- Stiffens the foot of a leaning sheet-steel leg that carries a valve box on a moving robot carriage.
- Datum: the carriage's centreline, and the top of the leg's 6 mm foot plate, which starts 100 mm out.
- The leg's inner wall is 2 mm steel. It meets the foot plate at 127 mm and leans outward, 91 mm over a height of 272 mm.
- That wall has a cable opening 100 mm wide, centred near the middle of the leg's 250 mm depth and starting about 35 mm up. Keep it free.
- Load: about 10 kg leaning outward, and a cable chain that pulls to and fro with about 25 N, 350 mm above the foot.
- Leg and foot are weldable mild steel, painted together.
- 120 a year.

A 2 mm wall flexes most where it meets the stiff foot plate, and the cable opening weakens it just above. A small upright plate in the corner spreads the bending over some height. The chain's pull makes 25 x 0.35 = 9 N m. The 10 kg have their centre less than 100 mm outward of the wall's foot, and add at most 98 x 0.1 = 10 N m. Together that is still under 20 N m, so the piece can be small.

I cut it from 3 mm S235. Its base fills the 27 mm of foot plate in front of the wall, and its long edge follows the wall's lean up to 60 mm. That takes it past the opening's lower edge. One stands near the front of the leg and one near the rear, so the opening between them stays clear.

The top is 12 mm wide rather than a point, with a 6 mm radius at its free corner, so there is metal left to weld at the upper end.

It is a plain laser-cut blank, welded along two edges.

The model, in CadQuery:

```python
"""Leg gusset."""

import cadquery as cq

STIFF_SHEET = 3
PEDESTAL_FOOT_FROM = 100
LEG_LEFT = (127, 0)
BOX_FLOOR = 272
BOX_THROAT = 218
LEG_GUSSET_H = 60
LEG_GUSSET_TOP = 12

top = LEG_LEFT[0] + (BOX_THROAT - LEG_LEFT[0]) * LEG_GUSSET_H / BOX_FLOOR

result = (
    cq.Workplane("XY")
    .polyline([(PEDESTAL_FOOT_FROM, 0), LEG_LEFT, (top, LEG_GUSSET_H), (top - LEG_GUSSET_TOP, LEG_GUSSET_H)])
    .close()
    .extrude(STIFF_SHEET)
    .edges("|Z")
    .edges(cq.selectors.NearestToPointSelector((top - LEG_GUSSET_TOP, LEG_GUSSET_H, STIFF_SHEET / 2)))
    .fillet(6)
)
```
